On a subsea plough, most links and cylinders swing on an 80 mm pin carried by a fork, and each fork plate needs a boss to hold the pin. The plates are 19 mm thick in most forks, with inner faces 300 mm apart. Between the bosses goes a link that measures 252 mm over its bronze thrust flanges, which are 130 mm across, and it needs 1 mm of play at each end. The pin has a flange of 140 mm, 12 mm thick, which lies on the outer boss and is held by two M12 bolts on a 114 mm circle. The worst pin puts 320 kN on each boss. 72 are needed a year, for sea water.

One boss for all these forks keeps spares simple, so it is sized for the worst pin. It is a plain ring of weldable S355, 150 mm outside, 80 mm bore and 60 mm long.

In a plate with its inner face at 150 mm, the ring starts at 127 mm to leave the link its play. It therefore stands 23 mm inside the plate and 18 mm outside, enough for a fillet weld on both faces and to lift the pin's flange clear of the outer one. On 80 by 60 mm, 320 kN makes 67 MPa.

The outside diameter gives the 140 mm flange a full seat. It also puts the 114 mm bolt circle near the middle of the wall, with at least 11 mm of metal each side of the M12 threads. These are blind, 24 mm deep.

It is turned from hollow bar with stock in the bore. After welding, both bosses of a fork are bored in line, and the one that takes the pin's flange is then tapped. The model shows threads in every boss, but the other one needs none, and on the legs it ends inside the front cross beam, where no tap can reach.

The model, in build123d:

```python
"""Fork boss. z = 0 is its face toward the link, 127 mm from the middle of the fork; the pin's flange lies on the far face."""

import math
from build123d import *

def polar(centre, radius, angle):
    return centre[0] + radius * math.cos(math.radians(angle)), centre[1] + radius * math.sin(math.radians(angle))


def ring(diameter, count, start=0):
    return [polar((0, 0), diameter / 2, start + 360 * k / count) for k in range(count)]


PITCH = {3: 0.5, 4: 0.7, 6: 1, 8: 1.25, 10: 1.5, 12: 1.75, 16: 2, 20: 2.5, 24: 3}  # ISO 261 coarse threads
TAP_DEPTH = 24
PIN_D = 80
PIN_PCD = 114
BOSS_D, BOSS_LENGTH = 150, 60


def half_section(profile):
    """The half section of a turned piece, from its corners (diameter, z)."""
    with BuildSketch(Plane.XZ) as sketch:
        Polygon(*[(d / 2, z) for d, z in profile], align=None)
    return sketch.sketch


def tapped(size, depth):
    """A blind tapped hole down from z = 0, with the tap drill's run-on and point."""
    core, floor = round(size - PITCH[size], 1), -depth - 3 * PITCH[size]
    with BuildPart() as hole:
        revolve(half_section([(0, 0), (size, 0), (size, -depth), (core, -depth), (core, floor), (0, floor - 0.3 * core)]), Axis.Z)
    return hole.part


def plain_ring(outside, bore, length, edge=1):
    """The profile of a ring from z = 0, with its edges broken."""
    return [(bore + 2 * edge, 0), (outside - 2 * edge, 0), (outside, edge), (outside, length - edge), (outside - 2 * edge, length), (bore + 2 * edge, length), (bore, length - edge), (bore, edge)]


BOSS = plain_ring(BOSS_D, PIN_D, BOSS_LENGTH)
profile = BOSS
pcd = PIN_PCD

with BuildPart() as part:
    revolve(half_section(profile), Axis.Z)
    with Locations(*[(*p, BOSS_LENGTH) for p in ring(pcd, 2)]):
        add(tapped(12, TAP_DEPTH), mode=Mode.SUBTRACT)

result = part.part
```
